If a robot's control fails, its upper arm runs past the end of its range. This part must catch it there and spare the reducer. One stands at each end of the range.

- Seat: a bore of Ø20.5 mm, 5 mm deep, in a fixed steel stop, 81 mm from the arm's axis. The bore points along the arm's motion.
- The arm's flat cast face arrives 36 mm from the mouth of the seat, at 1.5° past the range. It has 2° of draft, so across the tube's end one side is met 0.7 mm before the other.
- At rest the loaded arm may lean on it with 870 N m, and it must not yield.
- In a crash it has to take about 550 J.
- The reducer's limit is 2,250 N m.
- It may be spoilt by a crash, and must then be cheap to renew.
- 600 a year.

The limit of 2,250 N m at 81 mm is 27.8 kN, and 550 J below that force needs at least 20 mm of travel. A spring or rubber buffer of this size would not take it, so I let a tube fold up.

It is 41 mm long, with 5 in the seat and 36 free, of which I count on 24 for folding. The outside is Ø20.54, a light press in the Ø20.5 bore. The bore of Ø16 leaves a section of 130 mm², and this wall sets the force. I estimate folding at 26 kN, which gives 26 × 24 = 620 J; a press test must confirm it. Leaning at rest is 870 / 0.081 = 10.7 kN, or 82 MPa if it is spread evenly, below the yield of about 145 MPa. The arm's face as cast would not spread it: its draft puts the load on one edge, 9.9 mm off the middle, and 106 N m of bending on 537 mm³ adds 197 MPa, so at about 280 MPa that side would yield. I therefore ask the arm's designer for 3 mm of stock on each of the two faces that meet a tube, milled off square to the tube as it stands when they touch, 36 mm from the mouth of its seat. The tube's end is turned flat and square to suit. It must not be fitted against a face left as cast.

The alloy is 6061 in the soft T4 state. Hardened to T6 the same wall would stand above 31 kN before it yielded, too much for the reducer. A plain tube turned from bar is cheap to replace.

CAD program (CadQuery, mm):

```python
"""Axis 2 crush tube. Bears 18 kN if it is spread evenly, for which the arm's face is to be milled square to it, and the loaded arm rests on it with 10.7. In a crash it folds at about 26 kN (2100 N m) over 24 mm at most, 620 J,
and is then renewed: arm and rotor bring 340 J at full speed, and their weight adds 210."""

import cadquery as cq

FIT = 0.04
CRUSH_LENGTH = 36
CRUSH_SUNK = 5
CRUSH_D = 20.5
CRUSH_BORE = 16
EDGE = 0.4

result = (
    cq.Workplane("XY", origin=(0, 0, -CRUSH_SUNK))
    .circle((CRUSH_D + FIT) / 2)
    .circle(CRUSH_BORE / 2)
    .extrude(CRUSH_SUNK + CRUSH_LENGTH)
    .edges("%CIRCLE")
    .chamfer(EDGE)
)
```
